- Adjustable end stop for a swinging lever: it carries an elastic pad that the lever strikes.
- Datum: the top face of the steel holder that it is screwed into. The holder has 19.2 mm of M16 x 2 thread; a lock nut 5 mm thick sits on top.
- At its outermost setting the end that holds the pad stands 19.5 mm below the datum. From there it must go 4.7 mm deeper, turned with a hexagon key from above, and still stand out of the nut.
- Pad: a polyurethane tube 10.5 mm in diameter and 10 long, with a 1 mm rim of 11.4 at its back. It must stand 2.5 mm proud, stay in by itself and have room to bulge.
- Force: about 1.6 kN at each stop from the rated blow, up to twice a second.
- Open to workshop air; 3,000 a year.

Length comes first. The screw is 35.5 mm long, so it stands 16 mm above the holder at the outermost setting. Screwed in by 4.7 mm, it still shows 6 mm above the lock nut.

It is turned and threaded from 303 stainless bar, which machines freely and needs no plating that would wear off the thread in use. The top has a hexagon socket, 5 mm across flats and 6 deep.

The lower end is bored 7.5 mm deep for the pad, which leaves 2.5 mm of it proud. The first 5.5 mm are 11.5 mm wide, half a millimetre more than the pad all round, so it can bulge when struck. Then comes a short 10.5 mm neck that holds the pad's foot, and an 11.6 mm undercut into which its rim snaps. About 1 mm of wall remains between undercut and thread root.

The model, in FreeCAD:

```python
"""Stop screw. M16, along Z, with the hexagon socket at the top.

z = 0 is the lower end, where the pad's bore opens: 19.5 mm below the holder's top face at the outermost setting.
"""

import math
import FreeCAD as App
import Part
from FreeCAD import Vector

drill_angle = 140
pitches = {5: 0.8, 6: 1, 8: 1.25, 16: 2, 22: 1}
barb, barb_w, barb_play = 0.45, 1, 0.2  # the pad's rim, which snaps into an undercut
stop_d = 16
stop_len = 35.5
stop_chamfer = 1
stop_af, stop_socket, stop_drilled = 5, 6, 7.5
stop_thread_depth, stop_thread_root = 1.2, 0.3  # M16 x 2 to ISO 261
pad_d = 10.5
pad_t = 10
pad_proud = 2.5
pad_foot = 2
pad_room_d = 11.5
pad_seat = pad_t - pad_proud
pad_undercut = (pad_seat - barb_w - barb_play, pad_seat, pad_d + 2 * barb + barb_play)


def tan(angle):
    return math.tan(math.radians(angle))


def point_of(d):
    return d / 2 / tan(drill_angle / 2)


def thread_turn():
    """One turn of the stop's thread groove, along Z."""
    pitch, root_r = pitches[stop_d], stop_d / 2 - stop_thread_depth
    rise = stop_thread_depth + 0.1
    wide = stop_thread_root / 2 + rise * tan(30)
    path = Part.Wire(Part.makeHelix(pitch, pitch, stop_d / 2))
    profile = Part.makePolygon([
        Vector(root_r, 0, -stop_thread_root / 2),
        Vector(root_r + rise, 0, -wide),
        Vector(root_r + rise, 0, wide),
        Vector(root_r, 0, stop_thread_root / 2),
        Vector(root_r, 0, -stop_thread_root / 2),
    ])
    return path.makePipeShell([profile], True, True)


groove = thread_turn()
stop = Part.makeCylinder(stop_d / 2, stop_len)
stop = stop.makeChamfer(stop_chamfer, [e for e in stop.Edges if isinstance(e.Curve, Part.Circle)])
for k in range(-1, math.ceil(stop_len / pitches[stop_d]) + 1):
    stop = stop.cut(groove.translated(Vector(0, 0, k * pitches[stop_d])))

# the pad's bore, with its undercut
room_depth = pad_seat - pad_foot
undercut_from, undercut_to, undercut_d = pad_undercut
stop = stop.cut(Part.makeCylinder(pad_room_d / 2, room_depth + 1, Vector(0, 0, -1)))
stop = stop.cut(Part.makeCylinder(pad_d / 2, undercut_from - room_depth, Vector(0, 0, room_depth)))
stop = stop.cut(Part.makeCylinder(undercut_d / 2, undercut_to - undercut_from, Vector(0, 0, undercut_from)))

# the hexagon socket, with its drilled hole
drill_end = stop_len - stop_drilled
point = point_of(stop_af)
stop = stop.cut(Part.makeCylinder(stop_af / 2, stop_drilled + 1, Vector(0, 0, drill_end)))
stop = stop.cut(Part.makeCone(0, stop_af / 2, point, Vector(0, 0, drill_end - point)))
corner_r = (stop_af / 2 + 0.03) / math.cos(math.radians(30))
corners = [
    Vector(corner_r * math.cos(math.radians(a)), corner_r * math.sin(math.radians(a)), stop_len - stop_socket)
    for a in range(0, 360, 60)
]
hexagon = Part.Face(Part.makePolygon(corners + corners[:1]))
stop = stop.cut(hexagon.extrude(Vector(0, 0, stop_socket + 1)))

result = stop
Part.show(result)
```
